Needed: the tension link of an over-centre latch that holds a drone's folding arm open.

- Coordinates: x along the arm, y away from its axis.
- One end turns on a 6 mm pin at (70, 35.5). The other catches behind a 14 mm round sleeve at (-4, 39), which is eccentric and trims the pull by up to 1 mm.
- The lever's own 6 mm pin crosses the link's plane at (48, 39) and must be cleared.
- The link works in a slot 5.3 mm wide. The lever's back lies at y 46.
- Working pull: 500 N, applied each time the arm is locked. As the latch passes centre, the link must give about 0.2 mm.
- It is lifted off by hand, and lives outdoors in pesticide and fertiliser.
- Quantity: 200,000 a year.

A flat link of constant thickness can be blanked from strip, which suits 200,000 a year. I take 420 stainless, 4.76 mm thick, which runs freely in the 5.3 mm slot. After blanking, the eye is drilled to 6.1 mm and the hook is hardened to 46 HRC for wear at the catch. Blanking leaves sharp edges and a burr that would cut the hand that lifts it off. So the hooks are tumbled after drilling and before hardening, while the steel is soft, until every edge is rounded by about 0.3 mm. That leaves 4.16 mm of the thickness to bear on the pin and the sleeve.

The straight line between the two ends is blocked by the lever's pin, so the link arches over it. Its lower edge at y 46.05 also clears the lever's back. The arch is 7.95 mm deep and stands up to 13.7 mm off the line of pull: 500 x 13.7 / 50 = 137 MPa, plus 13 of direct tension.

It gives some 0.1 mm at 500 N, so passing centre may triple the stress, to 450 MPa. Hardened, it stands that. The finger behind the sleeve is as deep as the arch and reaches to y 34, well past the sleeve's middle.

The model, in FreeCAD:

```python
"""Latch hook."""

import math
import FreeCAD as App
import Part
from FreeCAD import Vector

HOOK_PIN = (70, 35.5)
LATCH_D = 6
HOOK_T = 4.76
EDGE_R = 0.3  # tumbled before hardening, so that the hook doesn't cut the hand
HOOK_OUTLINE = [(76.5, 29, 6), (76.5, 42, 6), (60, 54, 10), (-19, 54, 10), (-19, 34, 2), (-11.05, 34, 1), (-11.05, 46.05, 5), (52, 46.05, 6), (63, 29, 5)]


def outline(points):
    """A face through corners (x, y, radius)."""
    spots = [Vector(x, y, 0) for x, y, radius in points]
    corners = []
    for k, spot in enumerate(spots):
        into = (spot - spots[k - 1]).normalize()
        away = (spots[(k + 1) % len(spots)] - spot).normalize()
        bend = into.getAngle(away)
        radius = points[k][2]
        lead = radius * math.tan(bend / 2)
        middle = spot + (away - into).normalize() * (radius / math.cos(bend / 2) - radius)
        corners.append([spot - into * lead, middle, spot + away * lead])
    edges = []
    for corner, following in zip(corners, corners[1:] + corners[:1]):
        edges.append(Part.Arc(*corner).toShape())
        edges.append(Part.LineSegment(corner[-1], following[0]).toShape())
    return Part.Face(Part.Wire(edges))


hook = outline(HOOK_OUTLINE).extrude(Vector(0, 0, HOOK_T))
hook = hook.cut(Part.makeCylinder(LATCH_D / 2 + 0.05, HOOK_T + 2, Vector(*HOOK_PIN, -1)))
rims = [e for e in hook.Edges if e.BoundBox.ZLength < 0.01]
hook = hook.makeFillet(EDGE_R, rims)

result = hook
Part.show(result)
```
